This is the fixed housing in which a driven wheel's shaft turns, on a robot that weighs 1,330 kg loaded. 300 a year.

Datum: inner face of the 19.05 mm arm that carries it; z runs outward along the axle.
- Arm: 80 mm bore, six 9 mm holes on a 100 mm circle, first at 30 degrees. A gearbox on the inner face has M8 threads in line with them, and its spigot fills the bore's first 4 mm.
- Bearings: two taper rollers 32008 (40 x 68 x 19), back to back, at z = 16 to 35 and 39 to 58.
- Lip seal 50 x 68 x 8, outer face at z = 67. The turning shaft flange starts at z = 69.
- The wheel's dish surrounds the hub from z = 23, 168 mm inside.
- Load: 3 kN at z = 53; rarely 6.5 kN, on a steep crest.
- Dusty floors.

The tread's middle, at z = 53, lies within the bearing pair, so the hub reaches out inside the wheel's dish. It is turned from C45, its bearing seats are ground, and it is blackened.

A 5 mm spigot, 0.03 under the 80 mm bore, centres it in the arm. The 116 x 12 mm flange has six 9 mm holes, so one set of M8 screws clamps hub, arm and gearbox together.

Both bearing seats are 67.98 mm, for a light press fit. Between them a 4 mm shoulder, 61 mm in bore, backs both outer rings; each goes in from its own end. The outer seat runs on at the same diameter to take the seal, which saves a step.

The body is 82 mm outside, with a 7 mm wall. At the flange the rare 6.5 kN acts 22 mm out: 143 N m over 28,500 mm³, or 5 MPa. The wall is there to keep the seats round.

The part in FreeCAD (millimetres):

```python
"""Wheel hub. Holds two taper roller bearings back to back and the lip seal"""

import math
import FreeCAD as App
import Part
from FreeCAD import Vector

ARM = 19.05
CLEAR = {3: 3.4, 4: 4.5, 5: 5.5, 6: 6.6, 8: 9, 10: 11}
SLIP = 0.03  # off a spigot
BEARING_GRIP = 0.02
REGISTER_D, HUB_FLANGE_D, HUB_FLANGE_T, HUB_PCD, HUB_D, HUB_BOLTS = 80, 116, 12, 100, 82, 6
TAPER = (40, 68, 19, 14.5)  # 32008: bore, outside, width, cup width
TAPER_AT, HUB_SHOULDER, HUB_SHOULDER_D, HUB_SPIGOT = 16, 4, 61, 5
TAPER_END = TAPER_AT + 2 * TAPER[2] + HUB_SHOULDER
CUP_SEAT_D = TAPER[1] - BEARING_GRIP
SEAL = (50, 68, 8)
HUB_END = TAPER_END + 1 + SEAL[2]


def sin(degrees):
    return math.sin(math.radians(degrees))


def cos(degrees):
    return math.cos(math.radians(degrees))


def around(pcd, angles):
    return [(pcd / 2 * cos(a), pcd / 2 * sin(a)) for a in angles]


SIXTHS = range(30, 360, 360 // HUB_BOLTS)


def half_section(*points):
    """Half the section of a round piece, from radii and heights."""
    corners = [Vector(r, 0, z) for r, z in points]
    return Part.Face(Part.makePolygon(corners + corners[:1]))


def rims(part, *spots):
    """The circular edges about z that have these radii and heights."""
    circles = [e for e in part.Edges if isinstance(e.Curve, Part.Circle)]
    return [e for e in circles if any(abs(e.Curve.Radius - r) < 1e-4 and (e.Curve.Center - Vector(0, 0, z)).Length < 1e-4 for r, z in spots)]


start, flange, spigot, seat = ARM - HUB_SPIGOT, ARM + HUB_FLANGE_T, (REGISTER_D - SLIP) / 2, CUP_SEAT_D / 2
inner = TAPER_AT + TAPER[2]
section = half_section((seat, start), (spigot, start), (spigot, ARM), (HUB_FLANGE_D / 2, ARM), (HUB_FLANGE_D / 2, flange), (HUB_D / 2, flange), (HUB_D / 2, HUB_END), (seat, HUB_END),
                       (seat, inner + HUB_SHOULDER), (HUB_SHOULDER_D / 2, inner + HUB_SHOULDER), (HUB_SHOULDER_D / 2, inner), (seat, inner))
hub = section.revolve(Vector(0, 0, 0), Vector(0, 0, 1), 360)
hub = hub.makeChamfer(1, rims(hub, (seat, start), (spigot, start), (HUB_FLANGE_D / 2, ARM), (HUB_FLANGE_D / 2, flange), (HUB_D / 2, HUB_END), (seat, HUB_END)))
holes = [Part.makeCylinder(CLEAR[8] / 2, HUB_FLANGE_T + 2, Vector(x, y, ARM - 1)) for x, y in around(HUB_PCD, SIXTHS)]
hub = hub.cut(holes)

result = hub
Part.show(result)
```
